Inside a zoom drive, pairs of 4 mm round followers must be pressed apart, each with 0.5 to 1.5 N, wherever they stand. One spring design should serve both pairs, two springs per product and 5,000 a year.

The spring sits on a post midway between the followers, 5.4 mm in diameter and 1.8 mm high, under a screw head 7 mm across. The datum is the post's axis:
- lower pair: 23 mm along the centre line, each follower 12.8 to 16.6 mm from it;
- upper pair: 30 mm along, each 15.4 to 19.3 mm from it.

Followers can be touched only from 0 to 1.5 mm above the face that the post stands on; there their heads begin. The spring must be free to centre itself, so that both sides get the same force.

A torsion spring with two straight legs reaches both followers from one post and shares its force equally if the coil floats. I bend it from 0.7 mm spring steel wire.

The coil's inside is 6.0 mm, so it has 0.3 mm of play round the post, yet the 7 mm screw head still holds it down. It winds through 500 degrees, which leaves the legs 40 degrees apart as fitted. Where the turns overlap they stand 1.5 mm high, less than the post. From leg to leg, though, the wire climbs 1.1 mm: if the spring lay flat, the top of its upper leg would be 1.8 mm above the face and foul the followers' heads, which begin at 1.5 mm. Loose on its post, the spring can tilt by 2 degrees. With the followers closest together, some 10.5 mm out from the centre line, that lowers the upper leg by 0.37 mm, to just under 1.45 mm, and it passes below the heads.

The farthest follower is touched about 35 mm along the leg, so 40 mm legs serve both pairs.

Free, the legs stand wider, and closing them gives the force. At 1.4 N, some 26 mm out, the wire sees 1.4 x 26 / 0.034 = 1,100 MPa. That is high, but within what hard-drawn spring wire this thin can take. The force over the full travel is to be tested.

The model, in CadQuery:

```python
"""Hairpin spring, as fitted but not tilted.

The origin is on the post's axis, half a wire above the face that the post stands on.
The first leg points to -Y; the centre line between the legs is 20 degrees from it.
"""

import math
import cadquery as cq

WIRE_D, HAIRPIN_R, HAIRPIN_SPREAD, HAIRPIN_LEG = 0.7, 3.35, 20, 40
HAIRPIN_WRAP = 540 - 2 * HAIRPIN_SPREAD
HAIRPIN_PITCH = 0.8
HAIRPIN_RISE = HAIRPIN_PITCH * HAIRPIN_WRAP / 360


def make_hairpin():
    coil = cq.Wire.makeHelix(HAIRPIN_PITCH, HAIRPIN_RISE, HAIRPIN_R).Edges()[0]
    leg = cq.Edge.makeLine(cq.Vector(HAIRPIN_R, -HAIRPIN_LEG, 0), coil.startPoint())
    angle = math.radians(90 + HAIRPIN_WRAP)
    direction = cq.Vector(math.cos(angle), math.sin(angle), 0)
    end = coil.endPoint()
    tail = cq.Edge.makeLine(end, end + direction * HAIRPIN_LEG)
    path = cq.Workplane(obj=cq.Wire.assembleEdges([leg, coil, tail]))
    return (
        cq.Workplane("ZX", origin=(HAIRPIN_R, -HAIRPIN_LEG, 0))
        .circle(WIRE_D / 2)
        .sweep(path, transition="transformed")
    )


result = make_hairpin()
```
